Under the fixed housing of a robot-wrist feedthrough, a slip ring drum turns at 110 rpm. This part encloses it and gives the brushes their way in. Measure from the centre of its lower face, z up.

Requirements:
- Housing seats at z = 21, with a spigot of 73.9 × 2, six M3 screws on a circle of 80 (first at 0°) that reach 6 mm in, and a 3 mm pin at radius 42, 270°.
- Drum: diameter 73.6 at z = 2.2 to 3.7, and 70 above that.
- Turning flange below: face at z = -0.5, with a 75 mm collar up to z = 2. A bought dust seal 75 × 82 × 2.5 runs on the collar.
- Brush cover at the back: flat seat 43 mm from the axis, 40 × 20, centred at z = 10.5. Spigot 25.9 × 13.9; M2.5 screws at x = ±16.5, 5.5 above and below centre; a 3 mm key pin at x = -17.2.
- IP54, 5 to 60 °C, with pressure evened out. 400 a year.

The shape is a ring with a large bore, so it is turned from thick-walled 6061-T6 tube and then drilled and milled from the sides. Outside diameter is 95, bore 74. That leaves 0.2 mm round the drum's base, which helps to shield the tracks from dust.

The M3 threads on the 80 mm circle leave 1.5 mm of wall to the bore and are blind from above. The lower end is bored to 82 for 2.5 mm, the dust seal's seat.

At the back a flat is milled at 43 mm. It leaves 6 mm of wall at the middle, but only 2 mm beside the dust seal's seat. A 26 × 14 window with 3 mm corners takes the cover's spigot with 0.1 mm play and lets the brushes through.

An M5 port at the side holds a breather, so that warming and cooling do not draw dust past the lip. The upper edge is set back by 0.5 outside diameter 90, leaving an open seam. The front has two M4 recesses and a small hole.

The part in CadQuery (millimetres):

```python
"""Brush ring."""

from math import cos, radians, sin, tan
import cadquery as cq


class Drilling:
    """A drilled hole; with size it is reamed, with size and pitch tapped."""

    def __init__(self, d, depth, mouth=0, size=0, length=0, pitch=0):
        self.d = d
        self.depth = depth      # to the end of the full diameter
        self.mouth = mouth      # 90 degree countersink
        self.size = size
        self.length = length    # reamed or tapped depth
        self.pitch = pitch


DRILL_POINT = 140
EDGE = 0.5              # usual chamfer
SMALL_EDGE = 0.3
SEAM_EDGE = 0.1
BODY_D = 95
RING_H = 21
DOWEL_FIT = 0.02       # dowels are this tight in one piece and this free in the other
LOW_TRACK_D = 75
DUST_SECTION = 3.5
DUST_W = 2.5
LOW_DUST_SEAT_D = LOW_TRACK_D + 2 * DUST_SECTION
PORT_FACE_D = 10.5
CHAMBER_D = 74
HOUSING_SCREW_RADIUS, HOUSING_SCREW_ANGLES = 40, range(0, 360, 60)
PIN_D = 3
RING_PIN_AT = (42, 270)
PIN_TIGHT = Drilling(2.8, 6, 3.6, PIN_D - DOWEL_FIT, 5)
SEAM_D, SEAM_GAP = 90, 0.5      # the open seam under the housing
RING_THREAD = Drilling(2.5, 8.2, 3.4, 3, 7, 0.5)
RECESS_D, RECESS_X, RECESS_Y, RECESS_Z = 12, 13, -43, 9.5
RECESS_THREAD = Drilling(3.3, 6.5, 4.4, 4, 5, 0.7)
FRONT_HOLE = Drilling(3, 5)
BREATHER_ANGLE, BREATHER_RADIUS, BREATHER_Z = 180, 44, 7
BREATHER_PORT = Drilling(4.2, 8, 5.4, 5, 6, 0.8)
COVER_T = 13.5
FLAT_Y = 43
WINDOW_W = 26
WINDOW_H = 14
WINDOW_R = 3
COVER_KEY_AT = (-17.2, 0)
COVER_SCREWS = [(x, y) for x in (-16.5, 16.5) for y in (-5.5, 5.5)]
COVER_THREAD = Drilling(2.05, 6.5, 2.9, 2.5, 5.6, 0.45)


def polar(radius, angle):
    return radius * cos(radians(angle)), radius * sin(radians(angle))


def circle_of(radius, angles):
    return [polar(radius, angle) for angle in angles]


def top(x, y, z):
    return cq.Workplane("XY", origin=(x, y, z))


def front(x, y, z):
    return cq.Workplane("XZ", origin=(x, y, z))


def back(x, y, z):
    return cq.Workplane(cq.Plane((x, y, z), (1, 0, 0), (0, 1, 0)))


def radial(radius, angle, z):
    return cq.Workplane(cq.Plane((*polar(radius, angle), z), (0, 0, -1), (*polar(1, angle), 0)))


def turned(*outline):
    """A turned piece, from the (diameter, z) corners of its half section."""
    half = cq.Workplane("XZ").polyline([(d / 2, z) for d, z in outline]).close()
    return half.revolve(360, (0, 0, 0), (0, 1, 0))


def drill(places, hole):
    """The cutters of a Drilling, down from each point of a workplane."""
    neck = hole.size or hole.d
    outline = [(0, 0), (hole.mouth, 0), (neck, (neck - hole.mouth) / 2)] if hole.mouth else [(0, 0), (neck, 0)]
    if hole.size:
        outline += [(hole.size, -hole.length), (hole.d, -hole.length)]
    outline += [(hole.d, -hole.depth), (0, -hole.depth - hole.d / 2 / tan(radians(DRILL_POINT / 2)))]
    cutter = turned(*outline).val()
    return places.eachpoint(lambda loc: cutter.moved(loc), useLocalCoordinates=True)


RING_TOP_SIDE = [(SEAM_D, RING_H), (SEAM_D, RING_H - SEAM_GAP), (BODY_D - 2 * SMALL_EDGE, RING_H - SEAM_GAP), (BODY_D, RING_H - SEAM_GAP - SMALL_EDGE)]
RING_UNDERSIDE = [(BODY_D - 2 * SEAM_EDGE, 0), (BODY_D, SEAM_EDGE)]
RING_MOUTH = [(CHAMBER_D + 2 * EDGE, RING_H), (CHAMBER_D, RING_H - EDGE)]
RING_SEAL_SEAT = [(LOW_DUST_SEAT_D + 2 * SMALL_EDGE, 0), (LOW_DUST_SEAT_D, SMALL_EDGE), (LOW_DUST_SEAT_D, DUST_W), (CHAMBER_D, DUST_W)]

body = turned(*RING_TOP_SIDE, *RING_UNDERSIDE[::-1], *RING_SEAL_SEAT, *RING_MOUTH[::-1])

# Joint to the housing
joint = top(0, 0, RING_H)
body = body.cut(drill(joint.pushPoints(circle_of(HOUSING_SCREW_RADIUS, HOUSING_SCREW_ANGLES)), RING_THREAD))
body = body.cut(drill(joint.pushPoints([polar(*RING_PIN_AT)]), PIN_TIGHT))

# Two threaded recesses and a hole between them
recesses = front(0, RECESS_Y, RECESS_Z).pushPoints([(-RECESS_X, 0), (RECESS_X, 0)])
body = body.cut(recesses.circle(RECESS_D / 2).extrude(RECESS_D))
body = body.cut(drill(recesses, RECESS_THREAD))
body = body.cut(drill(front(0, -BODY_D / 2, RECESS_Z), FRONT_HOLE))

# A breather evens out the chamber's pressure as it warms and cools
breather = radial(BREATHER_RADIUS, BREATHER_ANGLE, BREATHER_Z)
body = body.cut(breather.circle(PORT_FACE_D / 2).extrude(BODY_D / 2 - BREATHER_RADIUS))
body = body.cut(drill(breather, BREATHER_PORT))

# Seat of the cover and window for the brushes
seat = back(0, FLAT_Y, RING_H / 2)
body = body.cut(seat.rect(BODY_D, BODY_D).extrude(COVER_T))
body = body.cut(drill(seat.pushPoints(COVER_SCREWS), COVER_THREAD))
body = body.cut(drill(seat.pushPoints([COVER_KEY_AT]), PIN_TIGHT))
window = seat.rect(WINDOW_W, WINDOW_H).extrude(-FLAT_Y).edges("|Y").fillet(WINDOW_R)
body = body.cut(window)

result = body
```
